Two thin plates of a racing drone frame are held apart by four posts, which also carry soft aerial holders.

- The plates' facing surfaces are 25 mm apart.
- An M3 screw enters each end on the post's axis: 6.0 mm deep from below, 5.6 mm from above.
- Soft collars with 4.8 mm bores are pushed down over the post from its upper end and must not slip or turn easily.
- A snagged aerial pulls two posts rearward with 21 N in all, anywhere along their height.
- Screws are undone and refitted many times beside the track, in damp grass and dust.
- Every gram counts.
- 2,000 a year.

Repeated screwing calls for metal threads, and low mass for aluminium. I turn the post from 6061-T6 bar, 25 mm long.

A diameter of 5 mm stretches the 4.8 mm collars by 0.2 mm, and a diamond knurl rolled along the length gives them something to bite. Chamfers of 0.3 mm at both ends let the collars start without cutting.

A 2.5 mm hole runs right through, which saves weight and lets one drill size serve both threads. Each end is tapped M3 for 8 mm, so the 6.0 mm and 5.6 mm screws never reach the end of the thread.

Only the posts keep the upper plate from swaying, so a pull at the top is the worst. Half the snag load there gives 10.5 × 25 = 263 N mm at the foot, with no help counted from the other two posts. Over a section modulus of about 10.7 mm³ at the threads, that is 25 MPa, far below the alloy's yield. Black anodising protects it outdoors.

CAD program (build123d, mm):

```python
"""Standoff. Drilled through and tapped M3 at both ends."""

from build123d import *

M3 = 3.0
M3_TAP_DRILL = 2.5
LEAD_IN = 0.3
POST_L = 25.0
POST_D = 5.0
POST_THREAD_L = 8.0
UNDERSIDE = Plane((0, 0, 0), x_dir=(1, 0, 0), z_dir=(0, 0, -1))

# The lathe rolls a diamond knurl over its length; it is drawn smooth
with BuildPart() as post:
    with BuildSketch():
        Circle(POST_D / 2)
        Circle(M3_TAP_DRILL / 2, mode=Mode.SUBTRACT)
    extrude(amount=POST_L)
    chamfer(post.edges().filter_by(GeomType.CIRCLE).group_by(SortBy.RADIUS)[-1], LEAD_IN)
    with Locations(Plane.XY.offset(POST_L), UNDERSIDE):
        CounterSinkHole(M3 / 2, M3 / 2 + LEAD_IN / 2, POST_THREAD_L, 90)

result = post.part
```
